This wall carries the left drive of a toy robot. Datum, in mm: x rearward, y up from the floor, z outward from the robot's mid-plane.
- Motor: can 20.1 across, 15.1 over its top and bottom flats; axis (-0.7, 24.1), face at z 29, body inboard. A nose on the face is 6.15 across and 1.7 high.
- Gear pins, 1.5 mm: (7.4, 19.9) and (16.2, 15.5), from z 30.5. Axle bush, 5 x 2: (25, 11), z 32.5 to 34.5. Gears up to radius 8; a lid, 1.4 thick, closes at z 41.4, with a screw at (-13, 18); it also lies under the outer shell's boss at (25, 25.6).
- Roller pin, 2 mm: (-28, 4), from z 40.
- Outer shell: the wall closes its inboard side, whose inner edge runs tight round circles of radius 10.4 at (±30.7, 15.3) and 5.6 at (±17.2, 28.6), with gaps below for gear case and roller. Screws at (-30.7, 15.3) and (25, 25.6), in bosses that end at z 42.8.
- Chassis pads at y 14.4: screws at z 17, 2 mm dowels at z 22.5, both at x -11.8 and 10.4.
- A torso tube runs along x at y 41.5, z 28.5; free to grip at x 0 to 4, where it thickens from 7.7 to 7.8 mm.
- All screws: 2.3 mm, thread-forming, heads 4.4 across.
- Sideways pull 90 N. Keep fluff out.
- 200,000 a year.

Motor, pins and axle must keep their distances, so one ABS moulding holds them all. The plate is 1.5 mm thick and bulges into a gear case that the lid closes against fluff. Round the axle the case has a radius of 9.7 mm, which clears the gears and leaves 1.3 mm to the floor.

The motor sits in a socket 8 mm deep, whose flats keep the can from turning. The pins stand in bosses, and the bush is pressed into a seat with a hole behind it, through which a tool can back the axle's end.

Two lugs take the chassis screws and dowels. They lie low, and a sideways pull higher up would bend them. So a 4 mm wide eye on the case goes round the torso's tube, 27 mm above the pads, with 0.15 mm of play all round. Lugs and eye then share the pull, one low and one high.

CAD program (FreeCAD, mm):

```python
"""Pod wall left, drawn in the brief's datum. Only TORSO_SCREWS, POD_LUGS, DOWEL_X, TRAY_BOSS_Z, TORSO_Z and HANGER_Y, and the x and y of
lug_pilot and pod_lug and the y of hanger_bore, are in the robot's axes: x outward, y rearward, z up."""

import FreeCAD as App
import Part
from FreeCAD import Vector
from math import acos, atan2, cos, degrees, hypot, radians, sin, sqrt, tan

DRAFT = 0.7
LEAN = tan(radians(DRAFT))
TUBE_LEAN = 1.5 * LEAN
PILOT_D, CLEAR_D, COUNTERBORE_D, BOSS_D, TUBE_D = 1.8, 2.5, 4.8, 4.6, 7.0
SEAT = 1.4
LEAD_IN, PIN_PLAY = 0.3, 0.05
TORSO_Z = 11
TORSO_SCREWS = [(28.5, 41.5, -19), (27, 56.5, -11)]  # x, z, y of the tube's front end
POD_IN = 34
POD_WALL = 1.5
IDLER_X, IDLER_Y, IDLER_BAND_R, IDLER_D = 30.7, 15.3, 11.8, 20.6
ROLLER_X = 17.2
ROLLER_Y = 28.6
ROLLER_BAND_R = 7
SPOKES = 5
APRON_LOW = 18.3
APRON_TOP = 27.3
APRON_R = 22
APRON_SLOPE = 21
PLATE_Z, RELIEF_Z, RELIEF_HUB_D, RELIEF_RIM_D, RELIEF_SUNK = 35.6, 34.3, 7.6, 17.2, 0.6
CASTER_X, CASTER_D, CASTER_W, CASTER_Z, CASTER_PIN_D, CASTER_PIN_L = -28, 8, 3, 46, 2, 12
AXLE_X = 25
TYRE_D = 22
MODULE = 0.5
MESH_PLAY = 0.1
TRAIN_RISE = 27
STAGES = [(8, 28), (9, 30), (9, 30)]  # from the motor to the axle
CASE_Z, COVER_Z, COVER_T, CASE_R = 29, 41.4, 1.4, 9.7
GEAR_Z = [(30.9, 32.1, 35.4), (32.4, 34.5, 37.8), (35, 37.3, 41.2), (34.9, 38, 41.2)]
PIN_D = 1.5
PIN_Z = 30.5
AXLE_COLLAR_D = 3
BUSH_D = 5
BUSH_L = 2
BUSH_Z = (32.5, 43.1)
MOTOR_D = 20.1
MOTOR_FLAT = 15.1
MOTOR_NOSE_D = 6.15
COVER_SCREW, POD_SCREWS = (-13, 18), [(-IDLER_X, IDLER_Y), (25, 25.6)]
HANGER_Y, HANGER_W, HANGER_R, HANGER_OUT, HANGER_PLAY = 0, 4, 5.8, 33.8, 0.15  # the eye by which a pod hangs on the torso's lower screw tube
TRAY_BOSS_Z = 14.4
LUG_T = 4.7
POD_LUGS = [(17, -11.8), (17, 10.4)]
POD_LUG_W = 5.4
LUG_BEVEL = 1.2
DOWEL_X = 22.5
DOWEL_D = 2


def polar(r, angle, at=(0, 0)):
    return at[0] + r * cos(radians(angle)), at[1] + r * sin(radians(angle))


def polygon(points):
    """A closed wire through points (x, y, z)."""
    return Part.makePolygon([Vector(*p) for p in [*points, points[0]]])


def spoke_windows(r0, r1, span, z0, z1, at=(0, 0)):
    windows = []
    for k in range(SPOKES):
        way = 90 + 360 / SPOKES * k
        on = lambda r, turn: Vector(*polar(r, way + turn, at), z0)
        outline = Part.Wire([
            Part.Arc(on(r1, -span / 2), on(r1, 0), on(r1, span / 2)).toShape(),
            Part.LineSegment(on(r1, span / 2), on(r0, span / 2)).toShape(),
            Part.Arc(on(r0, span / 2), on(r0, 0), on(r0, -span / 2)).toShape(),
            Part.LineSegment(on(r0, -span / 2), on(r1, -span / 2)).toShape(),
        ])
        windows.append(Part.Face(outline).extrude(Vector(0, 0, z1 - z0)))
    return windows


def belt(circles, grow=0.0, z=0.0):
    """The outline drawn tight round circles (x, y, r), listed anticlockwise."""
    pairs = list(zip(circles, circles[1:] + circles[:1]))
    ways = [degrees(atan2(b[1] - a[1], b[0] - a[0]) - acos((a[2] - b[2]) / hypot(b[0] - a[0], b[1] - a[1]))) for a, b in pairs]
    on = lambda c, way: Vector(*polar(c[2] + grow, way, c), z)
    edges = []
    for (a, b), before, way in zip(pairs, ways[-1:] + ways, ways):
        edges.append(Part.Arc(on(a, before), on(a, before + (way - before) % 360 / 2), on(a, way)).toShape())
        edges.append(Part.LineSegment(on(a, way), on(b, way)).toShape())
    return Part.Wire(edges)


def drawn(circles, z0, z1, grow=0.0, lean=LEAN):
    """A belt's outline drawn from z0 to z1, narrowing by its draft."""
    return Part.makeLoft([belt(circles, grow, z0), belt(circles, grow - lean * abs(z1 - z0), z1)], True, True)


def peg(at, way, d, length, lean=LEAN):
    """A round peg, d across at its start, narrowing by its draft."""
    return Part.makeCone(d / 2, d / 2 - lean * length, length, Vector(*at), Vector(*way))


def post(x, y, z0, z1, d, lean=LEAN):
    return peg((x, y, z0), (0, 0, z1 - z0), d, abs(z1 - z0), lean)


def fin(x0, x1, y0, y1, z0, z1, lean=LEAN):
    """A rib or lug from z0 to z1, narrowing by its draft."""
    (x0, x1), (y0, y1) = sorted((x0, x1)), sorted((y0, y1))
    ring = lambda z, e: polygon([(x0 + e, y0 + e, z), (x1 - e, y0 + e, z), (x1 - e, y1 - e, z), (x0 + e, y1 - e, z)])
    return Part.makeLoft([ring(z0, 0), ring(z1, lean * abs(z1 - z0))], True, True)


def turned(rows, x=0, y=0):
    """A body of revolution about z through rows (r, z)."""
    section = Part.Face(polygon([(r, 0, z) for r, z in rows]))
    return section.revolve(Vector(0, 0, 0), Vector(0, 0, 1), 360).translated(Vector(x, y, 0))


def pin_hole(x, y, mouth, floor, d, lean=0.0):
    """A bore with a lead-in chamfer at its mouth, d across at its floor."""
    r, inward = d / 2 + lean * abs(mouth - floor), 1 if floor > mouth else -1
    return turned([(0, mouth), (r + LEAD_IN, mouth), (r, mouth + inward * LEAD_IN), (d / 2, floor), (0, floor)], x, y)


def pilot(x, y, mouth, floor):
    """The hole that a screw forms its thread in."""
    return pin_hole(x, y, mouth, floor, PILOT_D - 2 * LEAN * abs(mouth - floor), LEAN)


def screw_seat(x, y, seat, mouth, through=SEAT, d=COUNTERBORE_D):
    """A drafted counterbore from its mouth to the seat, and the clearance hole beyond."""
    end = seat + (through if seat > mouth else -through)
    return turned([(0, mouth), (d / 2 + LEAN * abs(seat - mouth), mouth), (d / 2, seat), (CLEAR_D / 2, seat), (CLEAR_D / 2, end), (0, end)], x, y)


def lug_pilot(x, y, d=PILOT_D - 0.1):
    top = TRAY_BOSS_Z + LUG_T + 0.4
    return peg((y, top, x), (0, -1, 0), d, top + 10, -LEAN)


TRACK = [(IDLER_X, IDLER_Y, IDLER_BAND_R), (ROLLER_X, ROLLER_Y, ROLLER_BAND_R), (-ROLLER_X, ROLLER_Y, ROLLER_BAND_R), (-IDLER_X, IDLER_Y, IDLER_BAND_R)]
COVER_TOP = COVER_Z + COVER_T
POD_SEATS = (COVER_TOP - SEAT, COVER_Z - SEAT)
CENTRES = [MODULE * (small + large) / 2 + MESH_PLAY for small, large in STAGES]
SHAFTS = [polar(sum(CENTRES[k:]), 180 - TRAIN_RISE, (AXLE_X, TYRE_D / 2)) for k in range(4)]  # motor, two pins, axle
CASTER = (CASTER_X, CASTER_D / 2)
CASE = [[(-18.5, TORSO_Z + 3, 3), (19, TORSO_Z + 5, 5), (*POD_SCREWS[1], 3.7), (15, 29.2, 4.3), (-5.6, 28.5, 5), (-16, 20.5, 5.5)],
        [(*SHAFTS[3], CASE_R), (*SHAFTS[1], CASE_R)]]


def apron_edge(x):
    """Height of the apron's lower edge."""
    knee = APRON_R * sin(radians(APRON_SLOPE))
    return APRON_LOW + APRON_R - sqrt(APRON_R ** 2 - min(abs(x), knee) ** 2) + max(abs(x) - knee, 0) * tan(radians(APRON_SLOPE))


def apron(z0, z1):
    """The raised V-shaped plate on the pod's side."""
    knee = APRON_R * sin(radians(APRON_SLOPE))
    low = lambda x: Vector(x, apron_edge(x), z0)
    top = [low(knee), low(40), Vector(40, 40, z0), Vector(18, 40, z0), Vector(6.3, APRON_TOP, z0)]
    outline = Part.makePolygon(top + [Vector(-p.x, p.y, p.z) for p in top[::-1]])
    arc = Part.Arc(low(-knee), low(0), low(knee)).toShape()
    return Part.Face(Part.Wire(outline.Edges + [arc])).extrude(Vector(0, 0, z1 - z0))


def gear_case(z0, z1, grow, lean):
    return drawn(CASE[0], z0, z1, grow, lean).fuse(drawn(CASE[1], z0, z1, grow, lean))


def motor_section(z0, z1, grow, lean):
    """The can of a size 130 motor: round, with two flats."""
    r, flat = MOTOR_D / 2 + grow, MOTOR_FLAT / 2 + grow
    return post(0, 0, z0, z1, 2 * r, lean).common(fin(-r - 1, r + 1, -flat, flat, z0, z1, lean))


def bush_seat(mouth, shoulder, end):
    """A press seat for the axle's bush, which the gear's hub shuts in, and a hole beyond for the anvil that backs the axle's end."""
    return pin_hole(*SHAFTS[3], mouth, shoulder, BUSH_D - 0.06).fuse(post(*SHAFTS[3], shoulder, end, AXLE_COLLAR_D + 0.5, -LEAN))


def pod_pilots():
    """In each lug, the screw's pilot and the hole for the chassis's dowel."""
    return [hole for x, y in POD_LUGS for hole in (lug_pilot(x, y), lug_pilot(DOWEL_X, y, DOWEL_D + PIN_PLAY))]


def pod_lug(x, y):
    """A lug for a chassis screw. The lower edge that faces the torso's wall is bevelled."""
    lug = fin(y - POD_LUG_W / 2, y + POD_LUG_W / 2, TRAY_BOSS_Z + 0.02, TRAY_BOSS_Z + LUG_T, x - 2.6, CASE_Z + 0.5, -LEAN)
    side = 1 if y > 0 else -1
    edge = y + side * POD_LUG_W / 2
    bevel = lambda z, size: polygon([(edge - side * (size + 1), TRAY_BOSS_Z - 1, z), (edge + side, TRAY_BOSS_Z - 1, z), (edge + side, TRAY_BOSS_Z + size + 1, z)])
    return lug.cut(Part.makeLoft([bevel(x - 3, LUG_BEVEL + 0.3), bevel(CASE_Z + 1, LUG_BEVEL)], True, True))


def hanger():
    """An eye on the gear case that the torso back's lower screw tube passes, so that the pod's lugs carry no moment."""
    out, up, _ = TORSO_SCREWS[0]
    foot, plate_top, inner = SHAFTS[0][1] + MOTOR_FLAT / 2 + 0.8, ROLLER_Y + ROLLER_BAND_R - POD_WALL, out - HANGER_R
    at = lambda z, y: Vector(HANGER_Y - 1, y, z)
    rest = Part.makePolygon([at(inner, up), at(inner, foot), at(PLATE_Z + 0.2, foot), at(PLATE_Z + 0.2, plate_top), at(HANGER_OUT, plate_top - 0.03),
                             at(HANGER_OUT, up + HANGER_R + 0.1), at(out, up + HANGER_R)])
    arc = Part.Arc(at(out, up + HANGER_R), at(*polar(HANGER_R, 135, (out, up))), at(inner, up)).toShape()
    eye = Part.Face(Part.Wire(rest.Edges + [arc])).extrude(Vector(HANGER_W + 2, 0, 0))
    return eye.common(fin(HANGER_Y, HANGER_Y + HANGER_W, 0, 60, PLATE_Z + 1, inner - 1))


def hanger_bore():
    out, up, end = TORSO_SCREWS[0]
    r, mouth = lambda y: TUBE_D / 2 + TUBE_LEAN * (y - end) + HANGER_PLAY, HANGER_Y + HANGER_W
    rows = [(0, HANGER_Y - 0.5), (r(HANGER_Y - 0.5), HANGER_Y - 0.5), (r(mouth - 0.5), mouth - 0.5), (r(mouth) + LEAD_IN, mouth), (r(mouth) + LEAD_IN + 1, 70), (0, 70)]
    bore = turned(rows)
    bore.Placement = App.Placement(Vector(0, up, out), App.Rotation(Vector(0, 1, 0), 90))
    return bore


def make_pod_wall_left():
    """The pod's inner wall. Its bulge is the gear case, and carries the motor's socket, two lugs for the chassis and an eye for the torso."""
    plate, floor, end = PLATE_Z + POD_WALL, CASE_Z + POD_WALL, CASTER_Z - CASTER_W / 2 - 0.2
    motor, idler = Vector(*SHAFTS[0], 0), POD_SCREWS[0]
    bosses = [post(*SHAFTS[k], GEAR_Z[k][0] - 0.2, floor - 0.5, 3.8, -LEAN) for k in (1, 2)]
    bosses += [post(*SHAFTS[3], BUSH_Z[0] + BUSH_L, floor - 0.5, BUSH_D + 2.4, -LEAN), post(*COVER_SCREW, COVER_Z, floor - 0.5, BOSS_D, -LEAN),
               post(*POD_SCREWS[1], COVER_Z, floor - 0.5, TUBE_D - 0.2, -LEAN)]

    wall = Part.Face(belt(TRACK, -POD_WALL, PLATE_Z)).extrude(Vector(0, 0, POD_WALL))
    wall = wall.fuse(apron(PLATE_Z - 0.7, PLATE_Z + 0.5).common(drawn(TRACK, POD_IN, plate, -POD_WALL, 0)))
    wall = wall.fuse(post(*idler, PLATE_Z + 0.5, RELIEF_Z, IDLER_D - 0.6, tan(radians(3))))
    sunk = RELIEF_Z + RELIEF_SUNK
    wall = wall.cut(turned([(RELIEF_HUB_D / 2, RELIEF_Z), (RELIEF_RIM_D / 2, RELIEF_Z), (RELIEF_RIM_D / 2 - 0.3, sunk), (RELIEF_HUB_D / 2 + 0.3, sunk)], *idler))
    wall = wall.cut(spoke_windows(5.3, 7.4, 46, RELIEF_Z, PLATE_Z, idler))

    bodies = [gear_case(PLATE_Z + 0.5, z, 0, LEAN) for z in (CASE_Z, COVER_Z)]
    bodies.append(post(*idler, plate - 0.5, COVER_TOP, TUBE_D + 0.2))
    x, y, w, h = CASTER_X, CASTER[1] + 0.45, CASTER_D + 0.2, 1.9
    bodies.append(fin(x - w / 2, x + w / 2, y - h / 2, y + h / 2, PLATE_Z, end))
    bodies.append(post(*CASTER, PLATE_Z, end, 4.4))
    bodies.append(motor_section(CASE_Z + 0.5, CASE_Z - 8, 1.45, LEAN).translated(motor))
    bodies.append(hanger().cut(hanger_bore()))
    bodies += [pod_lug(x, y) for x, y in POD_LUGS]
    for body in bodies:
        wall = wall.fuse(body)
    wall = wall.removeSplitter()

    holes = pod_pilots()
    holes.append(motor_section(CASE_Z, CASE_Z - 15, 0.1, -LEAN).translated(motor))
    holes.append(gear_case(floor, COVER_Z + 1, -1.4, -LEAN).cut(bosses))
    holes.append(pin_hole(*SHAFTS[0], CASE_Z, floor, MOTOR_NOSE_D + 0.1))
    holes += [pin_hole(*SHAFTS[k], GEAR_Z[k][0] - 0.2, PIN_Z, PIN_D + 0.02, LEAN) for k in (1, 2)]
    holes.append(bush_seat(BUSH_Z[0] + BUSH_L, BUSH_Z[0], CASE_Z))
    holes.append(pilot(*COVER_SCREW, COVER_Z, floor + 0.5))
    holes.append(pin_hole(*CASTER, end, CASTER_Z - CASTER_PIN_L / 2 - 0.1, CASTER_PIN_D + PIN_PLAY, LEAN))
    holes += [screw_seat(*spot, seat, CASE_Z - 1) for spot, seat in zip(POD_SCREWS, POD_SEATS)]
    for hole in holes:
        wall = wall.cut(hole)
    return wall.removeSplitter()


result = make_pod_wall_left()
Part.show(result)
```
